One gear in a toy's gearbox runs loose on a fixed shaft; this is the shaft. Distances run along it from the floor of its seat.
- 0 to 3.5 mm: a blind hole in a plastic plate, which must hold the shaft for good. It will be bored 0.02 mm under the shaft's size.
- 3.7 to 9.2 mm: the gear, in acetal, bored 0.07 mm over the shaft. Its small pinion measures only 2.76 mm across the tooth roots and must keep at least 0.5 mm of plastic round the bore.
- 9.4 to 11.2 mm: a closed-ended slot in a bracket that slides over the free end, 0.05 mm wider than the shaft.
- Load: at most 2 N sideways, from the pinion.
- No oil, dry air, some handling by children.
- Quantity: 200,000 a year.

The pinion decides the diameter. With 0.5 mm of plastic round a bore 0.07 mm over size, the shaft can be at most 2.76 − 1.0 − 0.07 = 1.69 mm. I take 1.5 mm, a common wire size, which leaves 0.6 mm.

Strength is no problem. Taking 2 N in the middle of the 5.9 mm between seat and bracket, the bending stress is 2 × 5.9 / 4 / 0.33 = 9 MPa, very little for steel.

The length is 11 mm: it bottoms in the seat and stops 0.2 mm short of the slot's end, so the bracket never pushes on it. Both ends have a 0.3 mm chamfer to start in the tight hole and the slot, and as they are alike it can go in either way round.

Straightened C45 wire is cut to length, chamfered and tumbled. Nickel plating keeps rust off the surface on which the gear runs dry.

The part in build123d (millimetres):

```python
"""Round shaft."""

from math import radians, tan
from build123d import *

DRAFT = 1
LEAD_IN = 0.3
ROUND_SHAFT_D = 1.5
ROUND_SHAFT_L = 11


def slope(length, angle=DRAFT):
    return length * tan(radians(angle))


def outline(points, radius=0):
    with BuildSketch() as sketch:
        area = sum(a[0] * b[1] - a[1] * b[0] for a, b in zip(points, points[1:] + points[:1]))
        Polygon(*(points if area > 0 else points[::-1]), align=None)
        if radius:
            fillet(sketch.vertices(), radius)
    return sketch.sketch


def turned(profile):
    """A profile of (radius, z) revolved about z."""
    with BuildPart() as part:
        revolve(Plane.XZ * outline(profile), Axis.Z)
    return part.part


def peg(d, z0, z1, draft=0, lead=0):
    """A round post from z0 to z1, with draft and a chamfer at its tip."""
    way, tip = (1 if z1 > z0 else -1), d / 2 - slope(abs(z1 - z0), draft)
    end = [(tip, z1 - way * lead), (tip - lead, z1)] if lead else [(tip, z1)]
    return turned([(0, z0), (d / 2, z0), *end, (0, z1)])


with BuildPart() as shaft:
    add(peg(ROUND_SHAFT_D, 0, ROUND_SHAFT_L))
    chamfer(shaft.edges().filter_by(GeomType.CIRCLE), LEAD_IN)

result = shaft.part
```
